Job: take the forward thrust of a water-lubricated propeller, and guide its tail. The piece is fixed; the propeller turns at 1,750 r/min in seawater.

It sits on an 8 mm spindle with a 0.5 mm root fillet, against the flat 40 mm end of a titanium barrier. Measure from that end. With the propeller in mid-play, a phenolic thrust washer (16 bore, 40.9 outside, four radial grooves 3.9 wide) has its running face at 2.7 mm. The propeller's 41 mm bore surrounds the washer and the barrier's end. A phenolic bush of 12 mm bore follows it, and ends in a second thrust face at 11.2 mm. The bush closes by about 0.25 mm once pressed in and wet.

An end washer with a recess 11.7 mm wide and 1 mm deep centres on your piece. An M8 nut at 6 N m, about 3,750 N, clamps both. End play should be 0.4 mm in total.

Loads are 400 N on the thrust face and 150 N sideways. Make 150 a year.

One piece of 316 serves as thrust disc, journal and distance tube, so the end play is set by machined lengths and not by how far the nut is turned.

The disc is 40 mm across and 2.5 mm thick, which leaves 0.2 mm to the washer at mid-play. The journal runs on to 12.4 mm: its last 1 mm enters the end washer's recess, whose face then stands 0.2 mm from the bush. A diameter of 11.6 mm gives 0.4 mm of play as machined, and about 0.15 mm in service.

The nut's force passes through the journal's end, 3,750 N / 39 mm² = 96 MPa, which 316 bears.

Journal, running face and bore are turned in one chucking to keep the face square, then ground and hard-chromed. The disc's back must be parallel to the running face within 0.03 mm: the nut clamps it to the barrier, and the bore, with 0.05 mm of play on the spindle, can't hold the piece square. A 0.8 mm radius joins journal and disc, and a 0.7 mm chamfer in the bore clears the spindle's root.

CAD program (build123d, mm):

```python
"""Thrust runner: z = 0 on the barrier's end, with the journal toward -z, so the brief's 2.7 mm is z = -2.7."""

import math
from build123d import *

TAIL_PLAY = 0.4
END_PLAY = 0.2
SPINDLE_D = 8
TAIL_BUSH_BORE = 12
WEB = 3
RUNNER_D, RUNNER_DISC, THRUST_WASHER = 40, 2.5, 3  # ahead, 0.46 MPa
TAIL_FLANGE = 2.5
WASHER_PILOT = 1
TAIL_BUSH = WEB + TAIL_FLANGE
RUNNER_LENGTH = RUNNER_DISC + THRUST_WASHER + TAIL_BUSH + 2 * END_PLAY + WASHER_PILOT
RUNNER_OUTSIDE = [
    (TAIL_BUSH_BORE - TAIL_PLAY, -RUNNER_LENGTH, "C", 0.3), (TAIL_BUSH_BORE - TAIL_PLAY, -RUNNER_DISC, "R", 0.8), (RUNNER_D, -RUNNER_DISC, "C", 0.3), (RUNNER_D, 0, "C", 0.3)]
RUNNER_INSIDE = [(SPINDLE_D + 0.05, -RUNNER_LENGTH, "C", 0.2), (SPINDLE_D + 0.05, 0, "C", 0.7)]


def contour(rows, inside=False):
    """Rows with their chamfers and radii worked out, as (diameter, z, radius of the arc that ends there; + bulges outward)."""
    corners = [Vector(d / 2, z) for d, z, *_ in rows]
    along_face = Vector(1 if inside else -1, 0)
    corners = [corners[0] + along_face, *corners, corners[-1] + along_face]
    points = []
    for before, corner, after, (_, _, *detail) in zip(corners, corners[1:], corners[2:], rows):
        kind, size = detail or ("", 0)
        back, on = (before - corner).normalized(), (after - corner).normalized()
        if kind == "C":
            points += [(corner + back * size, 0), (corner + on * size, 0)]
        elif kind == "R":
            leg = size / math.tan(math.radians(back.get_angle(on)) / 2)
            points += [(corner + back * leg, 0), (corner + on * leg, math.copysign(size, on.cross(back).Z))]
        else:
            points.append((corner, size))
    return [(round(2 * p.X, 4), round(p.Y, 4), radius) for p, radius in points]


def half_section(rows, inside=False):
    """The face between a turned contour and the axis."""
    points = contour(rows, inside)
    with BuildSketch(Plane.XZ) as section:
        with BuildLine():
            for (d0, z0, _), (d1, z1, radius) in zip(points, points[1:]):
                if radius:
                    RadiusArc((d0 / 2, z0), (d1 / 2, z1), -radius)
                else:
                    Line((d0 / 2, z0), (d1 / 2, z1))
            Polyline((points[-1][0] / 2, points[-1][1]), (0, points[-1][1]), (0, points[0][1]), (points[0][0] / 2, points[0][1]))
        make_face()
    return section.sketch


with BuildPart() as runner:
    revolve(half_section(RUNNER_OUTSIDE), Axis.Z)
    revolve(half_section(RUNNER_INSIDE, inside=True), Axis.Z, mode=Mode.SUBTRACT)

result = runner.part
```
